A rocking post in a toy is driven by a pin that circles at 7 mm radius; this part carries that pin.

Distances run forward along the drive shaft from its shoulder. The shaft ends in a hexagon 5.85 mm across flats and 7 mm long. Three small ribs at its root stand out to 6.1 mm to hold whatever is pushed on. The post's fork lies between 15.8 and 20.0 mm, with a slot 4.1 mm wide. A fixed wall stands at 21 mm. The post's pivot sleeve, 10 mm in diameter, lies 15 mm above the shaft's axis from 8 to 20 mm.

A slip clutch limits the torque to 0.09 N m, which gives 13 N on the pin, and twice that if the post is held near the end of its swing. Speed is 48 rpm. It is pushed on by hand, 60,000 times a year.

The fork starts 15.8 mm ahead of the shoulder but the hexagon is only 7 mm long, so a hub has to bridge the distance. It is 10.6 mm across and places the disc's face at 14.6 mm, which leaves the fork 1.2 mm of air.

The disc is 18.6 mm across. That just backs the pin, whose outer edge runs at 8.9 mm radius, and still passes the pivot sleeve by 0.7 mm.

The pin is 3.8 mm thick and 5.4 mm long and ends level with the fork's front. With 26 N at its very tip the root sees 26 × 5.4/5.3 = 26 MPa, acceptable in ABS, and a 0.3 mm fillet eases the corner.

It is injection moulded. A 7.6 mm bore from the front meets the hexagon from the back, and a 1.5 mm hole cores the pin; both avoid thick lumps that would sink. The hexagon has a flared mouth.

The part in CadQuery (millimetres):

```python
"""Crank. z runs forward from the disc's front face; the shaft's shoulder lies at z = -14.6."""

import math

import cadquery as cq

DRAFT = 0.6
PITCH = 13
CRANK_R = 7
POST_Y = -19.5
POST_T = 4.2
DISC_D, DISC_T, DISC_GAP, PIN_D = 18.6, 1.8, 1.2, 3.8
HUB_D, HUB_BORE, HEX_AF, HEX_L = 10.6, 7.4, 6, 7
PIN_L = POST_T + DISC_GAP
DISC_Y = POST_Y + PIN_L
SHAFT_NOSE_Z = 12.5
CASE_Y = PITCH


def drafted(x, z, width, amount):
    """A round body from the level z; its sides close in by the draft angle."""
    length = abs(amount)
    end_radius = width / 2 - length * math.tan(math.radians(DRAFT))
    way = cq.Vector(0, 0, 1 if amount > 0 else -1)
    return cq.Workplane(
        obj=cq.Solid.makeCone(width / 2, end_radius, length, cq.Vector(x, 0, z), way)
    )


def hexagon(z, across):
    return cq.Workplane("XY", origin=(0, 0, z)).polygon(6, across / math.cos(math.pi / 6))


CRANK_L = CASE_Y - SHAFT_NOSE_Z - DISC_Y

disc = cq.Workplane("XY").circle(DISC_D / 2).extrude(-DISC_T)
hub = drafted(0, -DISC_T, HUB_D, DISC_T - CRANK_L)
pin = drafted(CRANK_R, 0, PIN_D, PIN_L).edges(">Z").chamfer(0.4)

crank = (
    disc.union(hub)
    .union(pin)
    .edges(cq.selectors.NearestToPointSelector((CRANK_R, 0, 0)))
    .fillet(0.3)
    .cut(drafted(0, 0, HUB_BORE + 0.2, HEX_L - CRANK_L))
    .cut(hexagon(-CRANK_L, HEX_AF).extrude(HEX_L, taper=DRAFT))
    .cut(hexagon(-CRANK_L, HEX_AF + 0.6).extrude(0.6, taper=30))
    .cut(drafted(CRANK_R, -DISC_T, 1.5, DISC_T + 2.5))
)

result = crank
```
